- Two leads run down a turning mast from a camera and a range sensor, then hang free. This part keeps their pull off the plugs above.
- Mast: Ø6 mm tube. Datum: its axis; "ahead" is where the camera looks.
- Camera ribbon: 16 mm wide, 0.3 mm thick, upright and square to the view, 10.7 mm ahead of the axis. A snag may pull it with 5 N. It must not be creased.
- Sensor lead: four wires of Ø1 mm in a bundle, close behind the mast; they need only guiding.
- Both leads already have their ends fitted, so neither can be threaded through a closed hole.
- Height: between the camera board's lower edge and the mast's base, 44 mm below it.
- Rain and sun; 2 a year.

Both leads have to enter sideways. The wires go through a 0.8 mm slit into an eye of Ø3.2 mm behind the mast. The slit is 0.2 mm narrower than a wire, so they are pressed in one at a time, and stay. Through a slit of 1.2 mm, 0.2 mm wider than a wire, they could slip out again. The ribbon slides through a 0.5 mm gap at the tip of a jaw.

Bare plastic would crease the ribbon, so the jaw's window is 16.6 x 1.3 mm: room for the ribbon and a 1.5 mm sponge pad pressed to 1 mm. Free, the pad is thicker than the window, so the ribbon goes in first; then the jaw is sprung open and the pad is pushed in from below. It presses with about 10 N; its hold is to be tested. One small screw, 11 mm to the side, draws the 2.5 mm jaw back until the gap at its tip is 0.5 mm again. Fully shut, the jaw would press the middle of the pad to about 0.8 mm, and harder than 10 N. At the other end a web 1.7 mm thick serves as hinge.

The body is 10 x 14 mm and 8 mm high, with a 6.1 mm bore that leaves a glue line on the mast.

PETG bends without cracking. The collar is printed with its bore upright, so the layers run along the jaw and the hinge flexes within them.

The model, in build123d:

```python
"""Mast collar. Its eye guides the wires, and its jaw takes the pull of the ribbon. The z axis is the mast's, z = 0 is the collar's underside, and ahead is -y."""

import math
from build123d import *

BOND = 0.1  # glue line
RIBBON_W = 16
RIBBON_T = 0.3
MAST_D = 6
COLLAR_D = 10
COLLAR_H = 8
WIRE_EYE_Y = 4.4
WIRE_EYE_D = 3.2
HEAD_FACE_Y = -12
RIBBON_Y = HEAD_FACE_Y + 1.3  # the mouth of the camera's socket
JAW_H, JAW_T, JAW_HINGE_X, JAW_TIP_X, JAW_SCREW_X, JAW_BACK_Y = 6, 2.5, 10, -13.5, -11, -3  # the collar's jaw clamps the ribbon under that socket
JAW_PAD_ROOM = 1
JAW_GAP = 0.5
JAW_Y = RIBBON_Y - RIBBON_T / 2 - JAW_PAD_ROOM


def turn_at(a, b, c):
    """The angle by which the way a, b, c turns to the right."""
    before, after = math.atan2(b[1] - a[1], b[0] - a[0]), math.atan2(c[1] - b[1], c[0] - b[0])
    return (before - after + math.pi) % (2 * math.pi) - math.pi


def outline(corners):
    """The face inside the corners, each rounded to its radius."""
    ends, edges = [], []
    for k, (x, y, r) in enumerate(corners):
        a, b, c = Vector(corners[k - 1][:2]), Vector(x, y), Vector(corners[(k + 1) % len(corners)][:2])
        reach = r * math.tan(abs(turn_at(tuple(a), (x, y), tuple(c))) / 2)
        ends.append((b + (a - b).normalized() * reach, b + (c - b).normalized() * reach, b - a))
    for k, (start, end, way) in enumerate(ends):
        edges.append(Edge.make_line(ends[k - 1][1], start))
        if corners[k][2]:
            edges.append(Edge.make_tangent_arc(start, way, end))
    face = Face(Wire(edges))
    return face if face.normal_at().Z > 0 else -face


def between(y0, y1, x0=-200, x1=200):
    return outline([(x0, y0, 0), (x0, y1, 0), (x1, y1, 0), (x1, y0, 0)])


def across(y):
    """An upright plane at y, square to the view: its x is the model's x, its y points up, and its normal points ahead."""
    return Plane.XZ.offset(-y)


front, anvil, half = JAW_Y - JAW_T, RIBBON_Y + RIBBON_T / 2, RIBBON_W / 2 + 0.3
with BuildPart() as collar:
    with BuildSketch():
        SlotOverall(COLLAR_D + 4, COLLAR_D, rotation=90)
    extrude(amount=COLLAR_H)
    chamfer(collar.edges().group_by(Axis.Z)[-1], 0.5)
    extrude(outline([(JAW_TIP_X, front, 1), (JAW_TIP_X, JAW_BACK_Y, 3), (COLLAR_D / 2 - 1, JAW_BACK_Y, 0), (JAW_HINGE_X, anvil + 1, 2), (JAW_HINGE_X, front, 2.5)]), JAW_H)
    with BuildSketch():
        Circle(MAST_D / 2 + BOND / 2)
        with Locations((0, WIRE_EYE_Y)):
            Circle(WIRE_EYE_D / 2)  # way for the wires
            Rectangle(0.8, COLLAR_D, align=(Align.CENTER, Align.MIN))  # narrower than a wire: they are pressed in from behind, and stay
        add(between(JAW_Y, anvil, -half, half))
        add(between(anvil - JAW_GAP, anvil, JAW_TIP_X - 1, 0))
    extrude(amount=COLLAR_H, mode=Mode.SUBTRACT)
    with Locations(across(front) * Pos(JAW_SCREW_X, JAW_H / 2)):
        Hole(1.15, anvil - front)
        Hole(0.8, 9.6)

result = collar.part
```
